One end of a tilting bar light turns and is clamped on this stub, which also carries the pointer for the tilt scale. Counted along the tilt axis from the stub's inner end, it stands in a 25 mm recess of the light's cover, 3.5 mm deep with a 0.5 mm lead-in, where four 3.4 mm holes on a 17 mm circle have 3 mm of metal under their screws' heads; a split block with a 25 H7 bore grips it from 6 to 31 mm; and a flat pointer with two 3.4 mm holes, 12 mm apart along its length and 45° from the cover's holes, must turn freely beyond the block. Fitters' leans bring up to 300 N across it and 7 N m about it, conductive graphite dust must not pass the recess, and 300 stubs a year are needed.

Block and recess both ask for a round 25 mm, so this is a turned part: 24.96 mm in diameter, which slips into either bore, and 32 mm long. That length brings the end 1 mm past the block, and the pointer turns clear of it.

Aluminium 6061-T6 is enough. Even with the full 18.5 mm to the block's middle as lever, 300 N makes 5.6 N m, about 5 MPa at the grooved and drilled inner end. The stub is anodised.

A groove 2 mm from the inner end, 1.4 mm wide and 0.73 mm deep, holds an O-ring of 1 mm cord. The recess squeezes it by a quarter, and the groove lies wholly below the recess's lead-in.

Four M3 threads, 8 mm deep, take the cover's screws; M3 x 10 screws enter by 7 mm. Two more M3 threads in the outer end, 6 mm deep, hold the pointer.

The part in OpenSCAD (millimetres):

```openscad
// Light stub.

$fn = 96;

PROFILE = 40;
HALF = PROFILE / 2;
WIDTH = 840;
POST_X = WIDTH / 2 - HALF;
PIVOT_D = 25;
PIVOT_PLAY = 0.04;
BLOCK_T = 25;
STUB_END = POST_X + BLOCK_T / 2 + 1;
POINTER_HOLES = 12;
STUB_CHAMFER = 0.5;
POINTER_THREAD = 6;
LIGHT_L = 750;
COVER_T = 10;
COVER_RECESS = 3.5;
CORD_GROOVE_W = 1.4;
CORD_GROOVE_DEPTH = 0.75;
STUB_RING_AT = 2;
LIGHT_STUB_L = STUB_END - (LIGHT_L / 2 + COVER_T - COVER_RECESS);
LIGHT_STUB_PCD = 17;
LIGHT_STUB_THREAD = 8;
LIGHT_STUB_STAGGER = 45;  // from the line of the pointer's holes to the nearest of the cover's screws
PITCH = 0.5;  // M3
eps = 0.01;

// Blind tapped hole down from the origin, drilled three pitches deeper.
module tapped(d, depth) {
    translate([0, 0, -depth])
        cylinder(d = d, h = depth + eps);
    translate([0, 0, -depth - 3 * PITCH])
        cylinder(d = d - PITCH, h = depth + 3 * PITCH + eps);
}

module pair(apart) {
    for (x = [-apart / 2, apart / 2])
        translate([x, 0, 0])
            children();
}

module plain_stub() {
    r = (PIVOT_D - PIVOT_PLAY) / 2;
    difference() {
        rotate_extrude()
            difference() {
                polygon([
                    [0, 0],
                    [r - STUB_CHAMFER, 0],
                    [r, STUB_CHAMFER],
                    [r, LIGHT_STUB_L - STUB_CHAMFER],
                    [r - STUB_CHAMFER, LIGHT_STUB_L],
                    [0, LIGHT_STUB_L]
                ]);
                translate([PIVOT_D / 2, STUB_RING_AT])
                    square([2 * CORD_GROOVE_DEPTH, CORD_GROOVE_W], center = true);
            }
        for (i = [0:3])
            rotate([0, 0, LIGHT_STUB_STAGGER + i * 90])
                translate([LIGHT_STUB_PCD / 2, 0, 0])
                    rotate([180, 0, 0])
                        tapped(3, LIGHT_STUB_THREAD);
    }
}

difference() {
    plain_stub();
    translate([0, 0, LIGHT_STUB_L])
        pair(POINTER_HOLES)
            tapped(3, POINTER_THREAD);
}
```
